- Joins an air cylinder and its vacuum feedthrough to a wafer chamber's floor. 400 a year.
- Datum: where the cylinder axis crosses the chamber-side face. Heights run along that axis.
- Floor: at 45° to the axis. Eight M5 threads, 54.3 mm to either side, 27 and 77.5 mm up and down the slope. 3.53 mm O-ring on a 100.4 × 128.4 mm track, centred 9.8 mm up the slope.
- Feedthrough: 48.6 mm flange seated at +18 inside a 50.8 mm sleeve. A 26 mm bush passes through; its 44 mm flange bears upwards at +8. On a 35 mm circle: four M4 screws up into the 48.6 mm flange, two M4 screws that hold the bush to this part, a 4 mm dowel at the back and a 3.3 mm vent for the bellows at the front.
- Cylinder: top at −70.5, four M8 bolts on a 77 mm square. Its 25 mm rod rises to −14.5 and must slide 22 mm backwards, up the slope.
- Thrust 5,000 N; 1e-8 mbar above, vented air below; 120 °C bake.
- Mass under 2.5 kg.

The floor slopes, but the feedthrough needs a level seat. I mill both from one 6061-T6 billet: a 14 mm plate, a hump above it with a 55 mm spot face at +18, and a wedge below for the cylinder. About 0.63 dm³ makes 1.7 kg; stainless would be 5 kg.

The chamber groove is 2.7 mm deep, a 24% squeeze, and is cut in one set-up with its face. A 1.5 mm gland round the 26 mm bore takes a 2 mm cord. Screws and dowel lie inside that gland, on the air side.

From below, a 46 mm pocket admits the bush flange and leaves a 10 mm web under the seat. A 28 mm wide bay runs backwards from the pocket and is 59 mm high, so the rod can slide out at any point of its stroke. A notch at the front vents the pocket.

The wedge is 94 mm wide, which leaves room beside it for the M5 screw heads.

CAD program (CadQuery, mm):

```python
"""Angled plate. Here z = 0 is the cylinder's closed end, 161.5 mm below the brief's datum."""

import cadquery as cq
from math import cos, radians, sin, tan

BODY_L = 91
BOLT_SQUARE = 77
BOLT_D = 8
BOLT_PITCH = 1.25
UNHOOK = 22  # the unbolted cylinder slides this far back and comes off whole
SLOPE, FACE_Z = 45, 161.5
PLATE_W, PLATE_L, PLATE_T, PLATE_R, PLATE_CHAMFER = 120.6, 165.6, 14, 6, 0.6
HOLE_X, HOLES_V, HOLE_D, HOLE_SINK = 54.3, (-77.5, -27, 27, 77.5), 5.5, 6.2
TRACK_W, TRACK_L, TRACK_V, TRACK_R = 100.4, 128.4, 9.8, 15
TRACK_GAP, TRACK_DEPTH = 4.3, 2.7  # for the chamber's O-ring, AS568 200 series, cord 3.53
CHANNEL_V, CHANNEL_W = 31, 4
HUMP_W, HUMP_Y, HUMP_R, HUMP_H, HUMP_TOP, HUMP_FILLET = 66.5, -32, 9.5, 31.75, 180, 2
SPOT_D, SPOT_Z = 55, 179.5
NOTCH_W, NOTCH_H, NOTCH_R, TOE_Y = 56.5, 6.3, 3, -41
NOTCH_END = -12  # vents the pocket
WEDGE_W, CEILING_Z, BOLT_TAP_L = 94, 169.5, 16
POCKET_D, BAY_W, BAY_H = 46, 28, 59  # the bay takes the rod as it unhooks, at any point of its stroke
GLAND_D, GLAND_W, GLAND_DEPTH = 47, 2.7, 1.5  # for a 43 x 2 O-ring
FACE = cq.Plane(
    origin=(0, 0, FACE_Z),
    xDir=(1, 0, 0),
    normal=(0, -sin(radians(SLOPE)), cos(radians(SLOPE))),
)
HEEL_V = WEDGE_W / 2 / cos(radians(SLOPE)) - PLATE_T * tan(radians(SLOPE))
GUIDE_BORE = 26
SCREW_CIRCLE = 35
SCREW_D = 4
SCREW_HOLE = 4.5
PIN_TIGHT = 3.98
VENT_D = 3.3
STATIONS = [
    (SCREW_CIRCLE / 2 * cos(radians(a)), SCREW_CIRCLE / 2 * sin(radians(a)))
    for a in range(0, 360, 45)
]
SCREWS, BUSH_SCREWS, DOWEL, VENT = STATIONS[1::2], STATIONS[::4], STATIONS[2], STATIONS[6]
UNDERSIDE = cq.Plane(origin=(0, 0, BODY_L), xDir=(1, 0, 0), normal=(0, 0, -1))


def rounded(width, length, radius):
    """A rectangle with rounded corners."""
    return cq.Sketch().rect(width, length).vertices().fillet(radius)


def on_face(v, height=0):
    """(y, z) of a point v up the plate's face and a height above it."""
    point = FACE.toWorldCoords((0, v, height))
    return point.y, point.z


hump = (
    cq.Workplane("XY", origin=(0, HUMP_Y + HUMP_W / 2, BODY_L))
    .placeSketch(rounded(HUMP_W, HUMP_W, HUMP_R))
    .extrude(PLATE_L)
    .intersect(cq.Workplane(FACE).rect(PLATE_W, PLATE_L).extrude(HUMP_H))
)

far = on_face(PLATE_L)
above_hump = (
    cq.Workplane("YZ")
    .polyline([
        (-PLATE_L, HUMP_TOP),
        on_face((HUMP_TOP - FACE_Z) / sin(radians(SLOPE))),
        far,
        (-PLATE_L, far[1]),
    ])
    .close()
    .extrude(PLATE_W / 2, both=True)
)

plate = (
    cq.Workplane(FACE)
    .placeSketch(rounded(PLATE_W, PLATE_L, PLATE_R))
    .extrude(-PLATE_T)
    .faces(cq.selectors.DirectionMinMaxSelector(FACE.zDir))
    .edges()
    .chamfer(PLATE_CHAMFER)
    .union(hump)
)
front = plate.faces().filter(lambda f: abs(FACE.toLocalCoords(f.Center()).z) < 1e-3).val()
plate = plate.newObject(front.innerWires()[0].Edges()).fillet(HUMP_FILLET).cut(above_hump)

# Wedge that the cylinder is bolted to
heel = on_face(HEEL_V, -PLATE_T)
plate = plate.union(
    cq.Workplane("YZ")
    .polyline([(TOE_Y, BODY_L), (heel[0], BODY_L), heel, on_face(-PLATE_L / 2, -PLATE_T)])
    .close()
    .extrude(WEDGE_W / 2, both=True)
)

# Chamber face: seal track, leak-check channel and screw holes
island = (
    cq.Workplane(FACE)
    .pushPoints([(0, TRACK_V)])
    .placeSketch(rounded(TRACK_W - 2 * TRACK_GAP, TRACK_L - 2 * TRACK_GAP, TRACK_R - TRACK_GAP))
    .extrude(-TRACK_DEPTH)
)
track = (
    cq.Workplane(FACE)
    .pushPoints([(0, TRACK_V)])
    .placeSketch(rounded(TRACK_W, TRACK_L, TRACK_R))
    .extrude(-TRACK_DEPTH)
    .cut(island)
)
channel_y, channel_z = on_face(CHANNEL_V, -CHANNEL_W / 2)
channel = (
    cq.Workplane("YZ")
    .center(channel_y - CHANNEL_W / 2, channel_z + CHANNEL_W / 2)
    .rect(CHANNEL_W, CHANNEL_W)
    .extrude(PLATE_W, both=True)
)
plate = (
    plate.cut(track)
    .cut(channel)
    .copyWorkplane(cq.Workplane(FACE))
    .pushPoints([(x, v) for x in (-HOLE_X, HOLE_X) for v in HOLES_V])
    .cskHole(HOLE_D, HOLE_SINK, 90, depth=PLATE_T)
)

# Seat of the shaft guide
seat = cq.Workplane("XY", origin=(0, 0, SPOT_Z))
plate = plate.cut(seat.circle(SPOT_D / 2).extrude(SPOT_D))
plate = plate.cut(
    cq.Workplane("XY", origin=(0, 0, SPOT_Z))
    .circle(GLAND_D / 2)
    .circle(GLAND_D / 2 - GLAND_W)
    .extrude(-GLAND_DEPTH)
)
for d, places in (
    (GUIDE_BORE, [(0, 0)]),
    (SCREW_HOLE, SCREWS),
    (SCREW_D, BUSH_SCREWS),
    (PIN_TIGHT, [DOWEL]),
    (VENT_D, [VENT]),
):
    plate = plate.cut(
        cq.Workplane("XY", origin=(0, 0, CEILING_Z))
        .pushPoints(places)
        .circle(d / 2)
        .extrude(SPOT_Z - CEILING_Z)
    )

# Air side: pocket, bay, bolt threads and vent notch
pocket = (
    cq.Workplane("XY", origin=(0, 0, BODY_L))
    .circle(POCKET_D / 2)
    .extrude(CEILING_Z - BODY_L)
)
bay = (
    cq.Workplane("XY", origin=(0, UNHOOK / 2, BODY_L))
    .slot2D(UNHOOK + BAY_W, BAY_W, 90)
    .extrude(BAY_H)
)
notch = (
    cq.Workplane("XY", origin=(0, NOTCH_END - NOTCH_W / 2, BODY_L))
    .placeSketch(rounded(NOTCH_W, NOTCH_W, 2 * NOTCH_R))
    .extrude(NOTCH_H)
    .faces(">Z")
    .edges()
    .fillet(NOTCH_R)
)
plate = (
    plate.cut(pocket)
    .cut(bay)
    .copyWorkplane(cq.Workplane(UNDERSIDE))
    .rarray(BOLT_SQUARE, BOLT_SQUARE, 2, 2)
    # Blind threads, drilled two pitches deeper
    .cboreHole(round(BOLT_D - BOLT_PITCH, 1), BOLT_D, BOLT_TAP_L, depth=BOLT_TAP_L + 2 * BOLT_PITCH)
    .cut(notch)
)

result = plate
```
